A battery of up to 0.9 kg is strapped on top of a quadcopter, and this plate is the deck that it sits on. With the aircraft's centre as datum and y towards the tail, the deck rests on M3 standoffs at (±9.2, ±34), (±15.3, -88) and (±9.3, 96) mm, receives the 2.5 x 6 mm tabs of two camera plates at (±10.75, -85), and lets two 4.2 mm battery leads rise side by side at y = 95. In a full-thrust climb the battery presses with 45 N between the standoffs at y = ±34. Make 2,000 a year, for outdoor use.

The battery's load falls on a 68 mm span, so the sheet is left whole there. Routed carbon fibre epoxy of 2 mm is enough. At the 26.6 mm wide waist, the stress is 45 x 68 / 8 / 17.7 = 22 MPa and the sag about 0.2 mm. The waist also gives the strap a place to pass round. It is about 45 mm long, so a 20 mm strap can still slide some 25 mm between its shoulders, and must be pulled tight to stay put.

Both windows lie outside the loaded span, one ahead of y = -46 and one behind y = 39. They save mass where the deck mainly ties the standoffs together.

At the tail, a notch 10.6 mm wide takes the two leads, which together span about 9 mm. The camera tabs enter slots of 2.7 x 6.2 mm with relieved corners. There is also a notch at the nose, and a 6.5 mm socket hole with two tie holes at y = 84. The whole is 199 x 39 mm.

The part in build123d (millimetres):

```python
"""Top plate."""

from build123d import *

TOP_T = 2
CHEEK_T = 2.5
M3_HOLE = 3.2
RELIEF_D = 1.6
CORNERS = [(-1, -1), (1, -1), (1, 1), (-1, 1)]
NOSE_POST = (15.3, -88)
ROOT_POST = (9.2, 34)
TAIL_POST = (9.3, 96)
TOP_OUTLINE = [(0, -87.3, 0), (5.5, -87.3, 4), (8.7, -92, 5), (8.7, -98.3, 1), (12.5, -98, 3), (17.6, -93.5, 8), (20, -86.5, 6), (17.8, -82, 4), (15, -79.5, 2),
               (15, -43, 10), (16.4, -36, 10), (13.3, -24, 15), (13.3, 21, 15), (16.3, 35, 15), (11.2, 80.5, 4), (15, 86, 3), (13.6, 91, 8), (13.4, 100.3, 3.9),
               (5.3, 100.3, 3.9), (5.3, 91, 4.5), (0, 91, 0)]
TOP_FRONT_WINDOW = [(0, -80, 2.5), (4.8, -76.5, 2.5), (4.6, -50, 3), (0, -46, 2.5)]
TOP_REAR_WINDOW = [(0, 39.3, 3), (8.6, 45.5, 2), (5.6, 64.5, 2), (3.2, 67, 1.5), (3.2, 71, 1.5), (0, 73.5, 2)]
SOCKET_HOLE_Y, SMA_HOLE, TIE_HOLE_X, TIE_HOLE_D = 84, 6.5, 6.4, 2
CAMERA_W = 19
TAB_Y = -85
TAB_L = 6
TAB_PLAY = 0.2
CHEEK_X = (CAMERA_W + CHEEK_T) / 2
UP = (Align.CENTER, Align.CENTER, Align.MIN)


def outline(corners, plane=Plane.XY):
    """A face through corners (x, y, radius)."""
    clockwise = sum(a[0] * b[1] - a[1] * b[0] for a, b in zip(corners, corners[1:] + corners[:1])) < 0
    with BuildSketch() as sketch:
        Polygon(*[c[:2] for c in (corners[::-1] if clockwise else corners)], align=None)
        for x, y, radius in corners:
            if radius:
                fillet(sketch.vertices().sort_by_distance((x, y, 0))[0], radius)
    return plane * sketch.face()


def both_sides(half):
    """The whole of an outline that is symmetric about x = 0."""
    half = [c for c in half if c[0] or c[2]]
    return half + [(-x, y, r) for x, y, r in reversed(half) if x]


def pair(x, y):
    return [(-x, y), (x, y)]


def four(x, y):
    return [(i * x, j * y) for i, j in CORNERS]


END_POSTS = pair(*NOSE_POST) + pair(*TAIL_POST)
POSTS = four(*ROOT_POST) + END_POSTS
TAB_SLOTS = pair(CHEEK_X, TAB_Y)
SLOT_SIZE = (CHEEK_T + TAB_PLAY, TAB_L + TAB_PLAY)
SLOT_RELIEFS = [(x + i, y + j) for x, y in TAB_SLOTS for i, j in four(SLOT_SIZE[0] / 2 - 0.2, SLOT_SIZE[1] / 2 - 0.2)]

with BuildPart() as plate:
    extrude(outline(both_sides(TOP_OUTLINE)), TOP_T)
    for window in (TOP_FRONT_WINDOW, TOP_REAR_WINDOW):
        extrude(outline(both_sides(window)), TOP_T, mode=Mode.SUBTRACT)
    with Locations(*POSTS):
        Hole(M3_HOLE / 2)
    with Locations((0, SOCKET_HOLE_Y)):
        Hole(SMA_HOLE / 2)
    with Locations(*pair(TIE_HOLE_X, SOCKET_HOLE_Y)):
        Hole(TIE_HOLE_D / 2)
    with Locations(*TAB_SLOTS):
        Box(*SLOT_SIZE, TOP_T, align=UP, mode=Mode.SUBTRACT)
    with Locations(*SLOT_RELIEFS):
        Hole(RELIEF_D / 2)

result = plate.part
```
